A safety gate is built of square steel tubes. At each upper corner a post meets one half of the lintel at a right angle, and this part stiffens the corner.

- Both tubes are 50 mm square with 4 mm walls, welded steel. The inner corner between them is the datum.
- Before the gate is closed, each half of the lintel may hang free with the sliding bar in it: about 16 N m at the corner. Later the corner takes knocks and keeps the gate square.
- Loads pass beneath, so it may take at most 80 mm of the opening, measured from the corner along either tube.
- People walk past, so there must be no sharp edges.
- 40 a year.

At 16 N m strength hardly matters; the corner mainly needs stiffness against knocks. A flat triangle in the inner corner gives that for little steel. Each leg reaches 55 mm from the corner, slightly more than the tube's own width, and stays well inside the 80 mm allowed.

It is cut from 5 mm S235 plate, close to the tubes' 4 mm wall, so a weld heats both sides about equally. The plate stands in the middle of the tubes' faces. The two outer tips end in a blunt edge 6 mm wide, since a pointed tip would melt away under the torch.

The inner corner is cut off at 45 degrees, 10 mm along each leg. The fillet weld that joins post and lintel runs through there, and with a leg of 4 mm that weld would hold a square corner about 2 mm off both tubes. The cut clears the weld by about 4 mm, and 45 mm of each leg still bears on its tube.

The outline is symmetrical about its diagonal, so it fits both corners and either way round. It is laser-cut, tumbled to round its edges, then welded and painted with the post.

CAD program (FreeCAD, mm):

```python
"""Portal gusset."""

import FreeCAD as App
import Part
from FreeCAD import Vector

GUSSET = (55, 5)
GUSSET_CUT = 10  # off the inner corner, along each leg: it clears the weld between post and lintel

a = GUSSET[0]

points = [(GUSSET_CUT, 0), (a, 0), (a, 6), (6, a), (0, a), (0, GUSSET_CUT)]
outline = Part.makePolygon([Vector(x, y, 0) for x, y in points + points[:1]])

result = Part.Face(outline).extrude(Vector(0, 0, GUSSET[1]))
Part.show(result)
```
